A centrifuge's motor stands up through the floor of its bowl, and this part keeps spilled samples off it. Heights are from the bowl's floor, radii from the rotor's axis.

- The floor has a hole of 62 mm radius. Four M5 screws on a 73 mm radius, at 90°, pass through spacers 8 mm across and 4.5 mm high, under 12 mm washers. A soft gasket fills the lowest 2 mm.
- Motor: 40 mm radius, top at 61.5 mm. It sways by 2.5 mm at its foot, and rather more at its top.
- The rotor's hub, 19 mm in radius, turns above the motor from 68 mm up, and sways with it.
- Cooling air must pass from the motor into the bowl around the hub.
- Hanging tube holders sweep outside an 84 mm radius; the rotor's arms pass at 96 mm.
- Wiped with 70% ethanol. 2,000 a year.

Liquid must run off, yet air must get out at the top, so the cover is a steep hat with a collar round its opening. The collar has a 25 mm radius and stands 5 mm above the crown, to 73.5 mm. It overlaps the hub's lower end by 5.5 mm, so drops from the tube holders fall outside it; liquid that runs down the hub itself could still get in. The 6 mm ring between hub and collar passes the air. Whether it is wide enough for the hub's sway has to be tested.

The shape is moulded in ABS with an even 2.5 mm wall. The side slopes from 64 mm radius at the foot to 52 mm at the crown, which frees it from the mould and clears the motor. The crown's underside is 4.5 mm above the motor.

The flange reaches 81 mm radius. Its four holes are 8.2 mm, so the steel spacers carry the screws' clamping and the plastic does not creep under it. How ABS stands ethanol near the screws still has to be tested.

CAD program (OpenSCAD, mm):

```openscad
// Motor cover. Its collar keeps a spill from the motor.
// Heights here are from the bench; the top of the bowl's floor is at z = 39.5.

$fn = 96;

function polar(r, angle) = r * [cos(angle), sin(angle)];

SHELL = 2.5;
BASE_Z = 16;
SHEET_T = 2;
FLOOR_Z = BASE_Z + SHEET_T;
SPACERS = [for (a = [45:90:315]) polar(73, a)];
SPACER_H = 20;
BOWL_Z = FLOOR_Z + SPACER_H;
BOWL_T = 1.5;
BOWL_HOLE = 62;
GASKET_T = 3;
LIMITER_D = 8;
COVER_R = 81;
COVER_TOP = 108;
COVER_HOLE = 25;
COVER_COLLAR = 5;
COVER_Z = BOWL_Z + BOWL_T + GASKET_T * 2 / 3;

// The unit vector to the left of a heading.
function across(heading) = polar(1, heading + 90);

// A rounded corner at p, between headings a and b, shifted sideways by shift.
function corner(p, a, b, r, shift) =
    let (
        turn = b - a,
        reach = r * tan(abs(turn) / 2),
        bend = sign(turn) * r,
        centre = p - polar(reach, a) + across(a) * bend,
        steps = ceil($fn * abs(turn) / 360)
    )
    [for (i = [0:steps]) centre + across(a + turn * i / steps) * (shift - bend)];

// One side of a wall, from its first point to its last.
function side(points, ways, radii, shift) = [
    points[0] + across(ways[0]) * shift,
    for (k = [0:len(radii) - 1])
        each corner(points[k + 1], ways[k], ways[k + 1], radii[k], shift),
    points[len(points) - 1] + across(ways[len(ways) - 1]) * shift
];

// The section of a wall of thickness t along a centre line whose corners have these radii.
module strip(points, t, radii) {
    ways = [for (k = [0:len(points) - 2])
        let (d = points[k + 1] - points[k]) atan2(d[1], d[0])];
    left = side(points, ways, radii, t / 2);
    right = side(points, ways, radii, -t / 2);
    polygon(concat(left, [for (i = [len(right) - 1:-1:0]) right[i]]));
}

// Holes from the XY plane, along its normal.
module holes(places, d, depth = 400) {
    for (place = places)
        translate(place) cylinder(d = d, h = depth);
}

low = COVER_Z + SHELL / 2;
top = COVER_TOP - SHELL / 2;
neck = COVER_HOLE + SHELL / 2;

difference() {
    rotate_extrude($fn = 288)
        strip([
            [neck, COVER_TOP + COVER_COLLAR],
            [neck + 0.2, top],
            [52, top],
            [BOWL_HOLE + 2, low],
            [COVER_R, low]
        ], SHELL, [2.5, 16, 3]);
    holes(SPACERS, LIMITER_D + 0.2);
}
```
